A small stepper's rotor, turning at up to 2,400 rpm, is centred at its rear end by this part, which slides in a 3.8 mm steel bore while a spring pushes it forward with about 1.0 N. Measured forward from the inner face of the spring's plate, the bore runs from 0.2 to 1.2 mm, the 1.2 mm journal ends at 1.25 mm with a 0.8 mm ball in a 90° cone 0.9 mm wide, and the magnet begins at 1.65 mm; the spring's tongue, 1.4 mm wide, presses on the axis at 0.135 mm, inside a 2.8 mm opening in the plate. The magnet pulls sideways with roughly 12 N for each millimetre off centre, pushes of 4 N toward the rear must end on the plate after 0.04 mm, the iron reaches 97 °C, and the yearly need is 500,000.

Side pull makes the sliding fit the main matter. The part is 3.78 mm across, so its nominal play in the bore is 0.02 mm. Its diameter may come out 0.06 mm smaller; it can then sit 0.04 mm off centre, or 0.05 mm toward the gate's flat, where only the flat's edges meet the bore; that costs up to about 0.6 N. Glass-filled PPS keeps that fit in the warm motor. One mould half forms both the sliding face and the ball's seat, so they run true to each other.

The seat's radius is 0.42 mm, 0.02 mm more than the ball's. A 1.25 mm bore round the journal catches the shaft in a knock.

Behind, a dish 2.8 mm wide and 0.36 mm deep gives the tongue room, and a pip 0.3 mm across in its middle keeps the force on the axis. The rim outside the dish stands 0.04 mm from the plate, and is the stop for hard pushes. At 1.4 mm long the part stays 0.2 mm clear of the magnet. A flat 1.5 mm from the axis carries the gate, whose remnant can't touch the bore.

CAD program (build123d, mm):

```python
"""Rear bearing. z = 0 on the cap's inner face, z rearward. The tongue dips into the dish and presses the pip in its middle."""

from math import cos, radians, sin, sqrt
from build123d import *

HALF_LENGTH = 3.25
STATOR_BORE = 3.8
SHAFT_FROM = -6.25
JOURNAL_D = 1.2
CONE_D = 0.9
BALL_D = 0.8
BALL_OUT = BALL_D / sqrt(2) - CONE_D / 2  # from the shaft's end to the ball's centre
JOURNAL_BORE = JOURNAL_D + 0.05
SEAT_R, END_GAP = BALL_D / 2 + 0.02, 0.1
LEAD_IN = 0.1
REAR_BEARING_D, REAR_BEARING_LENGTH, GATE_FLAT = STATOR_BORE - 0.02, 1.4, 1.5
SHOCK_GAP = 0.04  # after which the cap stops the rear bearing's rim
DISH_D, DISH_DEPTH, PIP_D = 2.8, 0.4, 0.3
HOLDER_T = 1.0
CAP_T = 0.1
CAP_R = 4 * CAP_T  # the least that hard strip bears
JOGGLE_ANGLE, JOGGLE_FLAT = 25, 0.12  # two bends sink the tongue's end, so that it lies square on the pip
PIP_DEPTH = (2 * CAP_R + CAP_T) * (1 - cos(radians(JOGGLE_ANGLE))) + JOGGLE_FLAT * sin(radians(JOGGLE_ANGLE))
CAP_Y = -2 * HALF_LENGTH - HOLDER_T  # inner face


def pivot_seat(mouth, shaft_end):
    """Half the section of a bearing's hollow: a lead-in, the journal's bore and the ball's round seat."""
    step, bore = shaft_end + END_GAP, JOURNAL_BORE / 2
    with BuildSketch(mode=Mode.PRIVATE) as hollow:
        Polygon((0, mouth), (bore + LEAD_IN, mouth), (bore, mouth + LEAD_IN), (bore, step), (0, step), align=None)
        with Locations((0, shaft_end + BALL_OUT + BALL_D / 2 - SEAT_R)):
            Circle(SEAT_R)
    return hollow.sketch


r, mouth, slope = REAR_BEARING_D / 2, -SHOCK_GAP - REAR_BEARING_LENGTH, DISH_DEPTH - PIP_DEPTH
with BuildPart() as bearing:
    with BuildSketch(Plane.XZ):
        Polygon((0, mouth), (r - LEAD_IN, mouth), (r, mouth + LEAD_IN), (r, -SHOCK_GAP), (DISH_D / 2, -SHOCK_GAP),
                (DISH_D / 2 - DISH_DEPTH, -DISH_DEPTH), (PIP_D / 2 + 3 * slope, -DISH_DEPTH), (PIP_D / 2, -PIP_DEPTH), (0, -PIP_DEPTH), align=None)
        add(pivot_seat(mouth, CAP_Y - SHAFT_FROM), mode=Mode.SUBTRACT)
    revolve(axis=Axis.Z)
    split(bisect_by=Plane.YZ.offset(GATE_FLAT), keep=Keep.BOTTOM)

result = bearing.part
```
